We need the cable seal for the plug of a solenoid valve's coil, 100,000 a year.

The plug's neck gives it a round seat. Measured outward from the seat's floor:
- the floor has a 12 mm hole for the wires
- the seat is 16.8 mm in diameter at the floor and 17.0 mm at 4.5 mm
- a Pg 11 thread runs from there to the mouth at 14 mm

A gland nut pushes a steel washer, 16 mm outside and 10 mm inside, against the seal until the washer stands 4.8 mm from the floor.

The plug ships with two AWG22 PVC leads for bench testing, threaded in from outside. The installer replaces them with one round three-core cable, about 7 mm across, and must be able to use the same seal without a cutting tool. With that cable it has to keep water out to IP65.

Expect mineral oil and a warm coil.

One seal has to serve two thin leads first and a 7 mm cable later, so its middle tears out.

It is compression-moulded in NBR, which withstands mineral oil. The outside is 17 mm, a light press at the seat's floor. It is 6 mm long when free, so the washer's stop at 4.8 mm squeezes it by 20% and drives the rubber inward onto the cable.

The leads share a 3 mm bore, straight for 3 mm. A funnel opens from it to 9 mm at the outer face, inside the washer's 10 mm hole, and guides the wires in.

A ring groove, 6.5 mm in mean diameter and 3.8 mm deep, is moulded into the inner face. It leaves about 0.5 mm of rubber to the funnel, thin enough to tear by hand. The groove's outer wall, 7.5 mm narrowing to 7.0 mm, then surrounds the cable. Its sides slope by 4° so that it strips off the tool. IP65 still has to be tested.

CAD program (build123d, mm):

```python
"""Grommet."""

from build123d import *

GROMMET_D = 17
GROMMET_L = 6
GROMMET_BORE, GROMMET_GRIP, GROMMET_MOUTH = 3, 3, 9
TEAR_D, TEAR_W, TEAR_DEPTH = 6.5, 1, 3.8  # the middle tears out for a three-core cable


def half_section(points):
    """The half section of a round piece, from (diameter, length) points."""
    return Polygon(*[(d / 2, z) for d, z in points], align=None)


with BuildPart() as grommet:
    with BuildSketch(Plane.XZ):  # a funnel leads the wires in
        half_section([(GROMMET_BORE, 0), (GROMMET_D, 0), (GROMMET_D, GROMMET_L), (GROMMET_MOUTH, GROMMET_L), (GROMMET_BORE, GROMMET_GRIP)])
        with Locations((TEAR_D / 2, 0)):
            Trapezoid(TEAR_W, TEAR_DEPTH, 86, align=(Align.CENTER, Align.MIN), mode=Mode.SUBTRACT)
    revolve()

result = grommet.part
```
